Two of these go in each sander, 1,200 a year, to link a return spring and a rubber end stop to a shoulder screw on the moving head. Heights count from the head's top face with the float closed. The screw's shoulder is 5 mm across and 20 mm high, under a head 9 mm across and 4 mm high. The spring is 13 mm outside, of 0.8 mm wire, and stands from 2.3 to 26.3 mm, pushing up with 9 to 11 N. A buffer washer, 5 x 10 x 3 mm, hangs beneath the part and must meet a fixed floor at 2.3 mm after the head has dropped 8 mm. Everything moves in a 14 mm pocket whose roof is at 28 mm. When the pad runs off the work, the two stops share 0.5 J.

The heights settle the length. The buffer's lower face must be 8 mm above the floor, at 10.3 mm, so the sleeve starts at 13.3 mm. The spring ends at 26.3 mm, and a 1.2 mm flange above it brings the top to 27.5 mm, half a millimetre under the roof. That is 14.2 mm of sleeve.

The body is 11 mm across and guides the spring, whose inside is 11.4 mm. The flange is 13 mm, as wide as the spring and clear of the pocket.

The screw's head sinks into a 9.3 mm cup 7.5 mm deep. Below it, 6.7 mm of solid floor with a 5.2 mm bore takes the blow from the buffer. The spring keeps this floor up against the head, so nothing else has to hold the sleeve.

All of it is round and comes off a bar lathe in one chucking apart from the parted end. Free-cutting steel turns quickly, and zinc keeps it from rusting.

CAD program (FreeCAD, mm):

```python
"""Stop sleeve, cup upward. Here z = 0 is its lower end, 13.3 mm above the head's top face with the float closed."""

import FreeCAD as App
import Part
from FreeCAD import Vector

BREAK = 0.4  # chamfer on the lower outer edge
SEAM = 0.3  # between the moving head and the fixed plate that carries the spring, with the float closed
STROKE = 8
STOP_L = 20
STOP_BUFFER_T = 3
SPRING_D = 13
SPRING_FITTED = 24
SPRING_FLOOR = 2
SLEEVE_D, SLEEVE_BORE, SLEEVE_CUP_D, SLEEVE_FLANGE = 11, 5.2, 9.3, 1.2  # guides and seats the spring, and backs the buffer
SLEEVE_END = SEAM + SPRING_FLOOR + STROKE + STOP_BUFFER_T  # lower end, above the head's top face
SLEEVE_FLOOR = STOP_L - SLEEVE_END
SLEEVE_L = SEAM + SPRING_FLOOR + SPRING_FITTED + SLEEVE_FLANGE - SLEEVE_END

sleeve = Part.makeCylinder(SLEEVE_D / 2, SLEEVE_L)
sleeve = sleeve.makeChamfer(BREAK, [e for e in sleeve.Edges if abs(e.CenterOfMass.z) < 1e-4])
flange = Part.makeCylinder(SPRING_D / 2, SLEEVE_FLANGE, Vector(0, 0, SLEEVE_L - SLEEVE_FLANGE))
sleeve = sleeve.fuse(flange).removeSplitter()

bore = Part.makeCylinder(SLEEVE_BORE / 2, SLEEVE_L + 2, Vector(0, 0, -1))
cup = Part.makeCylinder(SLEEVE_CUP_D / 2, SLEEVE_L - SLEEVE_FLOOR + 1, Vector(0, 0, SLEEVE_FLOOR))
sleeve = sleeve.cut(bore).cut(cup).removeSplitter()

result = sleeve
Part.show(result)
```
